- Holds a lamp's driver board and LED board, joins the lamp head to the tubular body, and takes the LED's heat (about 1 W) and the return current into the body.
- Datum: the body's front face; plus is forward.
- Body socket, measured inward: mouth 19.3 mm, seal bore 18.4 mm from 0.9 to 3.3, M18 × 0.75 from 3.5 to 9.7. Seal: O-ring 16.5 × 1.
- Head: stops at +3; its M18 × 0.75 thread runs forward from there for 6.9 mm. Epoxy locks and seals it.
- Driver board: 14.3 mm across, front face at −3.6, with 4 mm needed in front for parts and leads. Clamped from behind by a brass ring, M15 × 0.5, 3 mm long.
- LED board: 14.3 mm across, on a 7 × 7 × 0.5 mm pad (3 W/mK) whose rear is at +4.3. Pressed on with 35 N.
- Two 0.9 mm leads join the boards, 5.4 mm off the axis at the LED.
- A sleeve with 20.85 mm clearance passes outside.
- 100,000 a year.

Heat and current both cross this part, so it is aluminium 6061 left bare; anodising would insulate its threads and contact faces. It is turned from bar, drilled in a jig and tumbled.

A flange 20.7 mm across and 3 mm long is the stop for both neighbours, and it passes inside the sleeve. Behind it, an 18.2 mm land carries the O-ring in a 16.8 mm groove, for 20% squeeze. Each side then has a relief and 4.2 mm of M18 thread.

A solid shelf 3 mm thick separates the boards and spreads the LED's heat. The pad in front of it costs 0.5 / (0.003 × 49) in mm units, or 3.4 K/W. Behind the shelf, a 13.4 mm bore leaves 4.9 mm for the driver's parts and a ledge for its rim.

Two 2.4 mm holes pass the leads with room to spare. Two 1.4 mm holes in the flange's edge take a pin spanner, so the part can be held without touching its threads or seal.

The part in CadQuery (millimetres):

```python
"""LED carrier. Body and head both seat on its flange, which has two holes for a pin spanner; its shelf cools the LED.
z runs forward from the carrier's rear end; the body's front face is at z = 8.5."""

import cadquery as cq

edge = 0.3
thread_d = 18
thread_len = 4.2
relief_w = 1.5
lead_in = 0.5
gland_d = 16.8
gland_at = 0.9
gland_w = 1.3
pilot_d = 18.2
pilot_len = 2.8
stud_len = relief_w + thread_len
spigot_len = pilot_len + stud_len
stud = [(gland_d, 0), (gland_d, relief_w), (thread_d, relief_w), (thread_d, stud_len - lead_in), (thread_d - 2 * lead_in, stud_len)]
spigot = [(pilot_d, 0), (pilot_d, gland_at), (gland_d, gland_at), (gland_d, gland_at + gland_w), (pilot_d, gland_at + gland_w),
          (pilot_d, pilot_len), *[(d, pilot_len + z) for d, z in stud]]
seat_d = 14.5
room_d = 13.4
driver_seat_depth = 4.9
ring_run_out = 1.1
ring_d = 15
flange_len, pin_hole_d, pin_hole_depth, shelf_t, led_seat_depth = 3, 1.4, 1.5, 3, 4.4
carrier_len = spigot_len + flange_len + stud_len
room_depth = carrier_len - led_seat_depth - shelf_t
lead_hole = 2.4
lead_r = 5.4
head_d = 20.7


def section(*corners):
    """Half a round piece's section from its corners: (diameter, z)."""
    return cq.Workplane("XZ").polyline([(d / 2, z) for d, z in corners]).close()


def board_seat(mouth, way, depth):
    """The thread for a contact ring and the seat for its board, from a mouth at z toward way (1 or -1)."""
    end = depth - ring_run_out
    steps = [(0, 0), (ring_d + edge, 0), (ring_d, edge / 2), (ring_d, end), (seat_d, end), (seat_d, depth), (0, depth)]
    return section(*[(d, mouth + way * z) for d, z in steps])


front = spigot_len + flange_len
flange = [(head_d - edge, front), (head_d, front - edge / 2), (head_d, spigot_len + edge / 2), (head_d - edge, spigot_len)]
pin_hole = (
    cq.Workplane("XZ", origin=(0, head_d / 2, front - flange_len / 2))
    .circle(pin_hole_d / 2)
    .extrude(pin_hole_depth)
)

carrier = (
    section((0, carrier_len), *[(d, front + z) for d, z in reversed(stud)], *flange, *[(d, spigot_len - z) for d, z in spigot], (0, 0))
    .revolve(360, (0, 0), (0, 1))
    .cut(board_seat(0, 1, driver_seat_depth).revolve(360, (0, 0), (0, 1)))
    .cut(cq.Workplane("XY").circle(room_d / 2).extrude(room_depth))
    .faces(">Z").workplane(origin=(0, 0, 0))
    .hole(seat_d, led_seat_depth)
    .faces(">Z").workplane(offset=-led_seat_depth, origin=(0, 0, 0))
    .pushPoints([(lead_r, 0), (-lead_r, 0)])
    .hole(lead_hole, shelf_t + 1)
    .cut(pin_hole)
    .cut(pin_hole.rotate((0, 0, 0), (0, 0, 1), 180))
)

result = carrier
```
